- Seals a small vacuum pump against the flat aluminium roof of a gripper's vacuum chamber.
- The chamber is at 0.6 bar below the outside. Air must not leak in along the pump's exhaust or its two screws, all of which pass through the roof to the open.
- Datum: the exhaust nipple, 4.4 mm across, standing up from the pump.
- M3 screws at x ±14, y 0 pull the pump up to the roof.
- The pump's face is 58 x 40 mm. A valve body 12 mm across stands at y −26.5.
- The fitted gap is drawn as 0.8 mm. No stop sets it, and 3.2 mm are free below the pump. 200 a year.

Three holes leak to one chamber, so one flat gasket round all of them replaces three small seals. It is cut from 1 mm nitrile sheet with a simple knife; no rubber mould is needed.

The screws don't squeeze it to the 0.8 mm drawn. That would be 20 % of compression, and so wide and thin a sheet can hardly bulge: it has 790 mm² under load and only 149 mm² of free edge. Nitrile of 60 Shore A then needs about 10 MPa even if it slips a little on the dry metal, or nearly 8 kN. Two M3 screws at 1 N m give 3.3 kN, or 4.2 MPa, and squeeze it by 3 to 9 %, to between 0.91 and 0.97 mm. That still seals, at 70 times the vacuum's 0.06 MPa, and the pump merely hangs up to 0.2 mm lower. But it takes up little unevenness, so the two faces together may be out of flat by no more than the least squeeze, 0.03 mm. That is 0.015 mm each, as fine milling leaves so small a face. Fit the gasket dry, since grease would let it spread, and tighten the screws to 1 N m, not to the gap. It measures 38 x 22 mm and not the pump's full 58 x 40, so the two M3 screws press on a third of the area. Its edge also stays 9.5 mm clear of the valve.

The centre hole is 4.5 mm, close round the nipple, and the screw holes are 3.4. The narrowest land, from a screw hole to the end, is 3.3 mm. Corners are rounded to 4 mm.

The model, in FreeCAD:

```python
"""Pump gasket."""

import FreeCAD as App
import Part
from FreeCAD import Vector

CLEAR = {3: 3.4, 4: 4.5, 5: 5.5, 6: 6.6, 8: 9, 10: 11, 12: 13.5}
PUMP_SCREWS, PUMP_FACE, PUMP_GASKET = ((-14, 0), (14, 0)), (19, 11), (1, 0.8)  # the gasket's thickness free, and as drawn in place


def make_pump_gasket():
    """Seals the exhaust's and the screws' holes in the chamber's roof from the vacuum."""
    long, wide = PUMP_FACE
    thick = PUMP_GASKET[0]
    gasket = Part.makeBox(2 * long, 2 * wide, thick, Vector(-long, -wide, 0))
    corners = [e for e in gasket.Edges if e.BoundBox.ZLength > thick / 2]
    gasket = gasket.makeFillet(4, corners)
    holes = [Part.makeCylinder(CLEAR[3] / 2, thick + 2, Vector(x, y, -1)) for x, y in PUMP_SCREWS]
    holes.append(Part.makeCylinder(4.5 / 2, thick + 2, Vector(0, 0, -1)))
    return gasket.cut(holes)


result = make_pump_gasket()
Part.show(result)
```
